- The turning wrist of a robot hand: it carries the tool and is driven by a gear at its rear.
- Positions run forward from the gear's rear face.
- Gear: 22 mm bore with a 6 mm keyway, at 0–15.
- A wall with a 30 mm opening at 16–24; then a room 60 mm across up to the rear bearing.
- Two ball bearings, 45 × 58 × 7 mm, at 70–77 and 125–132. The spindle must be held both ways along its axis.
- Tool face at 150, with the pilot and threads of ISO 9409-1-50-4-M6: 31.5 mm pilot, four M6 on a 50 mm circle.
- A tool motor, 28 mm across and 80 mm long, reaches back from 146 inside the spindle. Its leads come from a 10 mm slip ring rotor on the axis at the rear end.
- Load: 11 kg held 293 mm ahead of the tool face; 25 N·m peak torque.
- Yearly quantity: 60.

The tool's motor decides the shape: a 30 mm bore from the front takes it and leaves 37 mm behind it for coiled leads. A 10 mm bore continues to the slip ring.

Weight here loads every joint of the arm, so I turn the spindle from 7075-T6 bar. The payload bends it with 108 N × 0.314 m = 34 N·m at the front bearing. In a 45 mm tube with a 30 mm bore that is 5 MPa. The 22 mm neck under the gear sees about 12 MPa of shear at 25 N·m, before allowing for its key seat.

A 49 mm shoulder stops the front bearing, and a groove behind the rear bearing takes a circlip. The 63 mm flange is 16 mm thick, which lets the four M6 threads go 12.5 mm deep. The gear is pressed on against a 28 mm shoulder.

The part in build123d (millimetres):

```python
"""Roll spindle."""

import math
from functools import cache
from build123d import *

def polar(r, angle, about=(0, 0)):
    return about[0] + r * math.cos(math.radians(angle)), about[1] + r * math.sin(math.radians(angle))


def circle_of(count, d, first=0, about=(0, 0)):
    return [polar(d / 2, first + 360 * k / count, about) for k in range(count)]


KEY = {8: (2, 2, 1.2), 12: (4, 4, 2.5), 20: (6, 6, 3.5), 22: (6, 6, 3.5), 25: (8, 7, 4), 30: (8, 7, 4), 36: (4, 3, 1.5)}  # by shaft: width, height, depth of seat; DIN 6885, except the smaller key at 36
GEAR_TIGHT = 0.06
LEAD_IN = 0.5
ROLL_FROM = 70
ROLL_TO = 132
ROLL_FACE = 150
SPINDLE_FROM = 0
SPINDLE_NECK = 15
GEAR_CASE_WEB = (16, 24)
FLANGE_D, FLANGE_PILOT, FLANGE_SCREWS = 63, 31.5, circle_of(4, 50, 45)  # ISO 9409-1-50-4-M6
CENTRE = ((0, 0),)
CUT = Mode.SUBTRACT
ALONG_X = Plane.YZ  # points are (y, z)


def outline(points, r=0):
    """A polygon with rounded corners; a third number on a point is its own radius."""
    area = sum(a[0] * b[1] - a[1] * b[0] for a, b in zip(points, [*points[1:], points[0]]))
    with BuildSketch() as sketch:
        Polygon(*[p[:2] for p in points][::1 if area > 0 else -1], align=None)
        for p in points:
            if radius := p[2] if len(p) > 2 else r:
                fillet(sketch.vertices().sort_by_distance((*p[:2], 0))[0], radius)
    return sketch.sketch


def pad(sketch, z0, z1, on=Plane.XY, mode=Mode.ADD):
    extrude(on.offset(z0) * sketch, amount=z1 - z0, dir=on.z_dir, mode=mode)


def pocket(sketch, z0, z1, on=Plane.XY):
    pad(sketch, z0, z1, on, CUT)


def boss(d, z0, z1, at=CENTRE, on=Plane.XY, mode=Mode.ADD):
    with Locations(*[on.location * Pos(u, v, (z0 + z1) / 2) for u, v in at]):
        Cylinder(d / 2, abs(z1 - z0), mode=mode)


def hole(d, z0, z1, at=CENTRE, on=Plane.XY):
    boss(d, z0, z1, at, on, CUT)


def bevel(d, wide, z, inward, at=CENTRE, on=Plane.XY):
    """A 90 degree cone at the mouth z of a hole; inward is the sign of the way into the metal."""
    deep = (wide - d) / 2
    with Locations(*[on.location * Pos(u, v, z + inward * deep / 2) for u, v in at]):
        Cone(*(wide / 2, d / 2)[::inward], deep, mode=CUT)


def seat(d, mouth, floor, at=CENTRE, on=Plane.XY):
    """A fitting bore with its lead-in."""
    hole(d, mouth, floor, at, on)
    bevel(d, d + 2 * LEAD_IN, mouth, 1 if floor > mouth else -1, at, on)


def turned(start, *steps):
    """A stepped round body along Z: from start, each step is (diameter, up to z). Outside corners are chamfered."""
    points, sizes = [(0, start)], [0, *[d for d, _ in steps], 0]
    for k, (d, end) in enumerate(steps):
        r, c = d / 2, min(LEAD_IN, (end - start) / 4)
        points += [(r - c, start), (r, start + c)] if d > sizes[k] + 3 * c else [(r, start)]
        points += [(r, end - c), (r - c, end)] if d > sizes[k + 2] + 3 * c else [(r, end)]
        start = end
    revolve(Plane.XZ * outline([*points, (0, start)]), Axis.Z)


def slot(u0, u1, wide, v=0):
    with BuildSketch() as sketch:
        with Locations(((u0 + u1) / 2, v)):
            SlotOverall(u1 - u0, wide)
    return sketch.sketch


def key_seat(d, z0, z1):
    pocket(Rot(0, 0, 90) * slot(z0, z1, KEY[d][0]), d / 2 - KEY[d][2], d, ALONG_X)


@cache
def make_roll_spindle():
    with BuildPart() as part:
        turned(SPINDLE_FROM, (22 + GEAR_TIGHT, SPINDLE_NECK), (28, GEAR_CASE_WEB[1] + 1), (40, ROLL_FROM - 5), (45, ROLL_FROM - 1.85), (42.5, ROLL_FROM), (45, ROLL_TO), (49, ROLL_TO + 2), (FLANGE_D, ROLL_FACE))
        seat(FLANGE_PILOT, ROLL_FACE, ROLL_FACE - 8)
        hole(30, GEAR_CASE_WEB[1] + 5, ROLL_FACE)
        hole(10, SPINDLE_FROM, ROLL_FACE)
        key_seat(22, SPINDLE_FROM + 1, SPINDLE_FROM + 13)
        hole(6, ROLL_FACE, ROLL_FACE - 12.5, FLANGE_SCREWS)
    return part.part


result = make_roll_spindle()
```
